Needed: 50 a year of the part that hangs the front half of a robot's ABS skirt, about 2 kg, from the frame at the waist. Positions are from the robot's upright axis.
- Frame: a steel plate, underside 989 mm above the floor, with two M6 threads 45 mm ahead and 20 mm each side.
- Other screw ends stand 0.4 mm out of that underside, 40 mm ahead and 54 mm each side.
- Skirt: its inside at this height reaches about 114 mm ahead, and it narrows upward by about 1 mm in 10.
- Behind: a 30 mm square column on the axis, and two 16 mm sockets with leads 70 mm to each side of it.
- The skirt goes on and off level, from the front, many times in its life. Its screws are reached from below.

The skirt has to slide in level from the front, so whatever hangs it must be flat on top and open behind. A level plate does that. It is cut from 10 mm ABS sheet, the skirt's own material, so one adhesive bonds both and they expand alike.

The curved edge follows the skirt's inside with a 0.2 mm gap at the top face, where the skirt is narrowest. A square-cut edge then fits all the way down, and adhesive fills the wider gap below.

The straight back edge lies 34 mm ahead of the axis, clear of column, sockets and leads. Two round notches of 18 mm diameter in it pass the screw ends, which would otherwise hold the plate off the frame.

Two 8.5 mm holes take steel sleeves of 8 mm, as long as the rib is thick. The M6 screws clamp steel on steel, so the plastic does not creep and the screws stay tight.

The model, in OpenSCAD:

```openscad
// Waist rib. The robot's upright axis is x = y = 0 and ahead is -y; z = 0 is the rib's underside, 979 mm above the floor.

$fn = 96;

SIDES = [1, -1];  // left, right
SHELL_WALL = 4;
SEAM = 0.2;  // half the gap between two shells
SIDE_DRAFT = 6;  // degrees of each half oval that lie past the side seam
SKIRT = [114.194, 118.41, 0.03];  // half width, front and fullness at the rib's top
WAIST_RIB_Y = -34;
WAIST_RIB_SCREWS = [[20, -45], [-20, -45]];  // front half
SLEEVE_HOLE = 8.5;
RIB_T = 10;
PLATE_D = 402;
WAIST_SCREWS = [108, 80];
NOTCH_D = 18;
eps = 0.1;

function swell(t, full) = 1 + full * pow(sin(2 * t), 2);

// The front half of a row, run on past the side seam so that it has draft there.
function arch(row, count = 181) =
    let (
        half = row[0], front = row[1], full = row[2],
        sunk = sin(SIDE_DRAFT) * swell(SIDE_DRAFT, full),
        a = half / cos(SIDE_DRAFT) / swell(SIDE_DRAFT, full),
        b = front / (1 - sunk)
    )
    [for (k = [0 : count - 1])
        let (t = 180 * k / (count - 1))
        [a * cos(t) * swell(t, full), -b * (sin(t) * swell(t, full) - sunk)]];

// The inside of the front half of the shell, less the gap.
module inside_line() {
    offset(delta = -(SHELL_WALL + SEAM))
        polygon(arch(SKIRT));
}

// Round holes through the rib.
module holes(d, places) {
    for (p = places)
        translate([p[0], p[1], -eps])
            cylinder(d = d, h = RIB_T + 2 * eps);
}

back = WAIST_RIB_Y;
screws = WAIST_RIB_SCREWS;
notches = [for (x = SIDES) [x * WAIST_SCREWS[0] / 2, -WAIST_SCREWS[1] / 2]];

difference() {
    linear_extrude(height = RIB_T)
        difference() {
            inside_line();
            square([2 * PLATE_D, -2 * back], center = true);
        }
    holes(NOTCH_D, notches);
    holes(SLEEVE_HOLE, screws);
}
```
